Two coil sides, often of different phases of a 220 V motor, share each stator slot, one further out than the other, and must be kept apart along the 60 mm stack and just beyond. The slot is already lined. From the motor's axis, the room inside the lining is 5.74 mm wide at 28.65 mm, and it ends in a round bottom of 3.06 mm radius centred at 29.99 mm. Toward the axis a wedge of 0.25 mm film closes it: the wedge's back lies from 24.15 to 24.4 mm, and its two legs run along the lining out to 26.9 mm. Each side has 26 wires of 0.74 mm and needs an equal share of the room. The part slides in endways, is varnished in place and sees about 140 °C; 18 go into a motor, or 360,000 a year.

A flat strip would meet the lining only at its edges, and a wire pressed hard could slip past. This part is therefore a shallow channel: its back crosses the slot, and its two legs run 2.05 mm outward along the lining, so a stray wire would have to travel round them.

The back lies 28.65 mm from the axis, which splits the room into two layers of about 19 mm² each. The legs spread by 3 degrees to follow the slot, with 0.05 mm of play a side so that the channel slides in. Its corners are rounded, 0.4 mm inside.

PET film of 0.25 mm is formed hot and trimmed to 64 mm, which leaves 2 mm outside the stack at either end, where the coils begin to part. The grade has to be qualified for 155 °C.

The model, in FreeCAD:

```python
"""Slot separator."""

from math import cos, radians, sin, sqrt, tan
import FreeCAD as App
import Part
from FreeCAD import Vector

STATOR_D = 75
SHEET_T, SHEETS = 0.5, 120
STACK_L = SHEETS * SHEET_T
SLOTS = 18
TOOTH_W = 3.8
YOKE = 4.2
LINER_T = 0.25
CUFF = 2
SEPARATOR_BACK = 28.65
SEPARATOR_TIP = 30.7
CHANNEL_R, CHANNEL_PLAY = 0.4, 0.05
SLOT_LEAN = radians(180 / SLOTS)
SLOT_CENTRE = (STATOR_D / 2 - YOKE + TOOTH_W / 2) / (1 + sin(SLOT_LEAN))
SLOT_R = SLOT_CENTRE * sin(SLOT_LEAN) - TOOTH_W / 2


def slot_half_width(x, inset=0):
    """Half a slot's width at x from the axis; the teeth beside it are parallel."""
    return x * tan(SLOT_LEAN) - (TOOTH_W / 2 + inset) / cos(SLOT_LEAN)


def lined_half_width(x):
    """Half the room inside the liner at x, along its legs or in its round bottom."""
    return slot_half_width(x, LINER_T) if x < SLOT_CENTRE else sqrt((SLOT_R - LINER_T) ** 2 - (x - SLOT_CENTRE) ** 2)


def channel_outline(back, tip, inset=0, run_on=0):
    """The outside of a channel that slides into the liner; with inset, its inside."""
    flare = (lined_half_width(tip) - lined_half_width(back)) / (tip - back)
    half = [(x, lined_half_width(back) + flare * (x - back) - CHANNEL_PLAY - inset) for x in (back + inset, tip + run_on)]
    length = STACK_L + 2 * CUFF
    points = [Vector(x, -y, -length / 2) for x, y in half] + [Vector(x, y, -length / 2) for x, y in half[::-1]]
    block = Part.Face(Part.makePolygon(points + points[:1])).extrude(Vector(0, 0, length))
    corners = [e for e in block.Edges
               if abs(e.Length - length) < 1e-4 and abs(e.CenterOfMass.x - back - inset) < 1e-4]
    return block.makeFillet(CHANNEL_R + LINER_T - inset, corners)


back = SEPARATOR_BACK
tip = SEPARATOR_TIP

channel = channel_outline(back, tip).cut(channel_outline(back, tip, LINER_T, run_on=1))

result = channel
Part.show(result)
```
